The guard round a large grinding wheel is a steel band, 1,210 mm outside diameter and 6 mm thick, with a flat ring-shaped deck on its upper edge. The whole guard, about 75 kg, hangs by the deck from four rods. A reinforcement is wanted round the outside of the band, directly under the deck, where the two meet. The deck reaches out to a radius of 613 mm, and further in four ears, one at each rod. Four M24 nuts sit against its underside at 635 mm radius; their corners come in to 614 mm, and they are 21.5 mm high. The place is wet with coolant and grit. The product is built six times a year, with one of these on each.

The hoop has to hug the band, so its bore is the band's 1,210 mm. Its thickness is bounded by the hanging nuts, whose corners reach in to 614 mm. With 6 mm the outside lies at 611 mm, 3 mm clear of them and 2 mm inside the deck's edge.

I make it 25 mm high. Over that height the wall is then 12 mm thick; where the welds make the two act as one, it is up to eight times as stiff against radial bending as the band alone.

It is a strip of S235, about 3.8 m long, rolled to an open ring, clamped tight round the band, welded at its seam there and then to the band, and painted against the coolant. Rolls need no tool for this diameter.

The model, in OpenSCAD:

```openscad
// Wheel guard hoop.

$fn = 360;

GUARD_R = 605;
GUARD_SHEET = 6;
HOOP_HEIGHT = 25;
eps = 0.01;

// A plain ring, standing on z = 0.
module make_ring(bore, outside, length) {
    difference() {
        cylinder(d = outside, h = length);
        translate([0, 0, -eps])
            cylinder(d = bore, h = length + 2 * eps);
    }
}

make_ring(2 * GUARD_R, 2 * (GUARD_R + GUARD_SHEET), HOOP_HEIGHT);
```
